One phase of a ring motor has four coil groups in parallel, and this part joins them to one terminal. Twelve coil tails, 3.2 mm thick, stand parallel to the axis on a 198.5 mm radius, every 30° from 15° off the crown. Those at 45°, 135°, 225° and 315° belong to this phase; the other eight must pass without contact. A self-clinching M6 stud stands at the crown on 200.5 mm radius and brings up to 245 A. The coils end 2.25 mm behind this part, and the next phase's bar starts 2 mm in front of it. Grooved insulators, 2.2 mm wide with their floor at 207.6 mm radius, hold it from outside. Live metal must stay 4 mm from the wetted bore at 190 mm radius, and resin fills all gaps afterwards. Yearly need: 120.

Current enters at the crown and can leave both ways round, so a closed ring halves it to 123 A on each side. The ring is laser cut from 2 mm copper sheet and needs no bending. It runs from 194.5 to 207.5 mm radius, which keeps 4.5 mm of resin to the wetted bore and reaches the insulators' grooves. The full section is 26 mm², or 4.7 A/mm².

Its own four tails go through 3.5 mm holes, with 0.15 mm all round for solder. The other eight pass through notches 6 mm wide, open to the inside, which leave 1.4 mm round each tail for sleeve and resin. Behind a notch 6 mm of copper remain. The current density there is 10 A/mm², but only over a few millimetres, with full copper on both sides to take the heat. A 6 mm hole at the crown takes the stud. Its centre lies 6 mm from the inner edge and 7 mm from the outer one, but makers of M6 self-clinching studs ask for about 8 mm. Pressed in freely, the stud would bulge the edges and hold less well. A ring widened to 8 mm inside the stud would come within 2.5 mm of the wetted bore, where 4 mm are needed. The ring therefore keeps its width and lies in a fixture that backs both edges at the crown, at 194.5 and 207.5 mm radius, while the stud is pressed in.

The model, in CadQuery:

```python
"""Phase ring."""

import cadquery as cq

TEETH = 36
SLOT_PITCH = 360 / TEETH
TAIL_R = 198.5
TAIL_HOLE = 3.5
TAIL_NOTCH = 6
BUS_IN_R = 194.5
BUS_OUT_R = 207.5
BUS_T = 2
STUD_D = 6
STUD_Y = 200.5
COIL_ANGLES = [(3 * k + 0.5) * SLOT_PITCH for k in range(TEETH // 3)]  # from the crown; phases U, V, W in turn
PHASE_TAILS = [a + SLOT_PITCH for a in COIL_ANGLES]


def from_crown(angle, radius):
    return cq.Location((0, 0, 0), (0, 0, 1), angle) * cq.Location((0, radius, 0))


def bus_outline(own, others):
    """A flat ring with a hole for each of its own tails, and a notch where another phase's tail passes."""
    return (
        cq.Sketch()
        .circle(BUS_OUT_R)
        .circle(BUS_IN_R, mode="s")
        .push([from_crown(a, TAIL_R) for a in own])
        .circle(TAIL_HOLE / 2, mode="s")
        .reset()
        .push([from_crown(a, TAIL_R - TAIL_NOTCH / 2) for a in sorted(set(others) - set(own))])
        .slot(TAIL_NOTCH, TAIL_NOTCH, angle=90, mode="s")
        .reset()
    )


def make_phase_ring():
    """Phase V, next to the coils."""
    return (
        cq.Workplane("XY")
        .placeSketch(bus_outline(PHASE_TAILS[1::3], PHASE_TAILS))
        .extrude(BUS_T)
        .faces(">Z")
        .workplane(origin=(0, 0, 0))
        .moveTo(0, STUD_Y)  # a fixture backs both edges here while the stud is pressed in
        .hole(STUD_D)
    )


result = make_phase_ring()
```
